- A small swivel inside a driveshaft joint: it lets a ball-ended shaft tilt in a cup while both turn.
- Datum: the ball's centre.
- Ball: tempered 42CrMo4 steel, 12 mm, with a 6 mm bore right through its centre. The part turns in this bore.
- Pin: hardened, 2.5 mm, fixed in the cup. It crosses the part at the centre, square to the bore, and the part swings on it.
- The ball has a slot 2.6 mm wide for the pin.
- The cup's wall runs 0.1 mm from the ball, so nothing may stand out of the ball.
- Swing 37° each way; torque 0.75 N m in steady driving, 6 N m at peak.
- Grease at assembly only, some dust.
- 16 a year.

The pin is hardened steel, the ball is tempered steel and the grease is never renewed, so this piece should be the softer one that wears and is replaced. Phosphor bronze suits that. It is turned from bar, then cross-drilled and reamed.

It is 5.95 mm across for the 6 mm bore, and its hole is 2.55 mm for the pin, so both swivels move freely. The length is 10 mm. Its chamfered ends then reach 5.6 mm from the centre, inside the ball's 6 mm radius; at 11.5 mm they would scrape the cup.

In steady driving the pin's edge pressure is 6 x 750 / (2.5 x 5.95²) = 51 MPa, which bronze takes. At 6 N m the same sum gives about 400 MPa, too much for it. The pin must then lean on the sides of the ball's slot, only 0.05 mm away on each side. The slack in the two fits lets it move 6 x (0.05 / 5.95 + 0.05 / 9.2) = 0.08 mm at the ball's rim, so in a new joint it leans on them in steady driving too, and the bronze takes its full 51 MPa only once they have worn. Steady driving therefore wears the ball, which is part of the shaft, before this piece, and peak loads wear the joint further, so it should be checked for play. For this piece to be the one that wears, it must be 5.98 mm across and its hole 2.52 mm. Both swivels still move freely, but the pin then moves only 6 x (0.02 / 5.98 + 0.02 / 9.2) = 0.03 mm at the ball's rim, and in a new joint it stays off the slot's sides in steady driving.

The model, in OpenSCAD:

```openscad
// Joint barrel.

$fn = 96;

EDGE = 0.4;  // lead-in chamfer of turned pieces
BARREL_D = 6;
PIN_D = 2.5;

BARREL_L = 10;

// A cylinder along z, centred on the origin, with both ends chamfered.
module turned(d, length) {
    r = d / 2;
    end = length / 2;
    rotate_extrude()
        polygon([
            [0, -end],
            [r - EDGE, -end],
            [r, -end + EDGE],
            [r, end - EDGE],
            [r - EDGE, end],
            [0, end]
        ]);
}

module cross_hole(z, d) {
    translate([0, 0, z])
        rotate([0, 90, 0])
            cylinder(d = d, h = 60, center = true);
}

module barrel() {
    difference() {
        turned(BARREL_D - 0.05, BARREL_L);
        cross_hole(0, PIN_D + 0.05);
    }
}

barrel();
```
